Thumbs press this cap, the only control on a window cleaning robot, 30,000 of which are made a year. Taking the middle of the circuit board's upper face as datum, a 6 mm square switch has its plunger at 5 mm and clicks after 0.25 mm at 5.2 N, with two lamps beside it that should show through; the surrounding bezel has a 21.3 mm bore that widens slightly downward, and four slots at its foot, 4.4 wide, 2.9 high and open to 13.4 mm radius, at 55, 125, 225 and 315 degrees. The handle's back, which the cap should continue, lies 10.9 mm above the board at the centre and falls toward 90 degrees at 15.5 degrees on a 90 mm radius. It must click wherever it is pressed, indoors or in the rain.

Because the top slopes, the cap may go in only one way, and the uneven slots give me that for nothing. Four lugs, 4 mm wide and 1.6 high, stand in them and keep the cap from coming out, with 0.1 mm of play.

I mould it in PC, which can be tinted and still pass the lamps' light. The cap is about 20.9 mm across at the top, so it has 0.2 mm a side in the bore. Top and skirt are 1.5 to 1.6 mm thick, and a 3 mm stem comes down to the plunger at 5 mm.

Pressed at its rim, the cap pivots on the far lugs, and the near side sinks roughly twice the switch's travel, about 0.5 mm plus the play. The skirt therefore ends 1.2 mm above the board, and the switch clicks before the skirt lands. The upper edge is rounded by 0.8 mm for the thumb.

The cap alone doesn't keep rain out: water runs through the 0.2 mm gap and off the skirt onto the board, and an ordinary tactile switch is open round its plunger. I therefore ask the board's designer for a sealed switch (IP67) with the same 6 mm square body, 5 mm height, 0.25 mm travel and 5.2 N, which this cap fits as it is. The board with its soldered joints is to be lacquered clear on both faces, and the lead's socket under it, which like the switch's plunger must stay free of lacquer, sealed with neutral-cure silicone once the lead is plugged in. The board is only 15 mm wide under the 21.3 mm bore, so some water passes it and would reach the electronics in the shell by the lead's slot. I ask the handle's designer to close that slot, 15 x 6 mm in the handle's foot, with closed-cell foam round the lead.

The part in CadQuery (millimetres):

```python
"""Button cap."""

import math
import cadquery as cq

THIN = 1.6
FINE = 0.6  # degrees; fine on ribs and in bores
GAP = 0.2  # between mouldings that only lie side by side
TACT_H = 5  # height of the button's top over the board; the switch is to be a sealed one (IP67)
HANDLE_W = 63.6
HANDLE_Z, CROWN_R, SHOULDER_R = 89, 800, 90
HANDLE_SEAM_Y = 54
BUTTON_Y = 72
BEZEL_D = 25.6
CAP_D = 21
BUTTON_BOARD = (44, 15, 1.2)
BUTTON_BOARD_Z = 72
BEZEL_Z = BUTTON_BOARD_Z + BUTTON_BOARD[2]
CAP_SKIRT = 1.2
CAP_LUG, CAP_LUG_ANGLES = (4, 1.6), (55, 125, 225, 315)  # uneven, so that the cap fits one way only


def lean(height, draft=FINE):
    return abs(height) * math.tan(math.radians(draft))


def rounded(d, z0, z1, draft=FINE):
    """Round boss or core from z0 to z1, d across at z1 and wider toward z0 by the draft."""
    cone = cq.Solid.makeCone(
        d / 2 + lean(z1 - z0, draft),
        d / 2,
        abs(z1 - z0),
        cq.Vector(0, 0, z0),
        cq.Vector(0, 0, math.copysign(1, z1 - z0)),
    )
    return cq.Workplane(obj=cone)


def button_back(inset):
    """The handle's shoulder over the button, as seen from the button's origin, which lies on its board."""
    turn = math.asin(HANDLE_SEAM_Y / CROWN_R)
    cy = (CROWN_R - SHOULDER_R) * math.sin(turn)
    cz = HANDLE_Z - CROWN_R + (CROWN_R - SHOULDER_R) * math.cos(turn)
    return (
        cq.Workplane("YZ", origin=(-HANDLE_W / 2, cy - BUTTON_Y, cz - BEZEL_Z))
        .circle(SHOULDER_R - inset)
        .extrude(HANDLE_W)
    )


def lug(width, height, reach, angle):
    return (
        cq.Workplane("XY")
        .box(4, width, height, centered=(False, True, False))
        .translate((reach - 4, 0, CAP_SKIRT))
        .rotate((0, 0, 0), (0, 0, 1), angle)
    )


foot, high = CAP_SKIRT, HANDLE_Z - BEZEL_Z
room = (
    rounded(CAP_D - 3.2, foot, high)
    .intersect(button_back(THIN))
    .cut(rounded(3, high, TACT_H))  # leaves the stem
)

cap = (
    rounded(CAP_D - GAP, foot, high)
    .intersect(button_back(0))
    .faces(">Z")
    .edges()
    .fillet(0.8)
)
for angle in CAP_LUG_ANGLES:
    cap = cap.union(lug(CAP_LUG[0], CAP_LUG[1], BEZEL_D / 2 - 0.5, angle))

result = cap.cut(room)
```
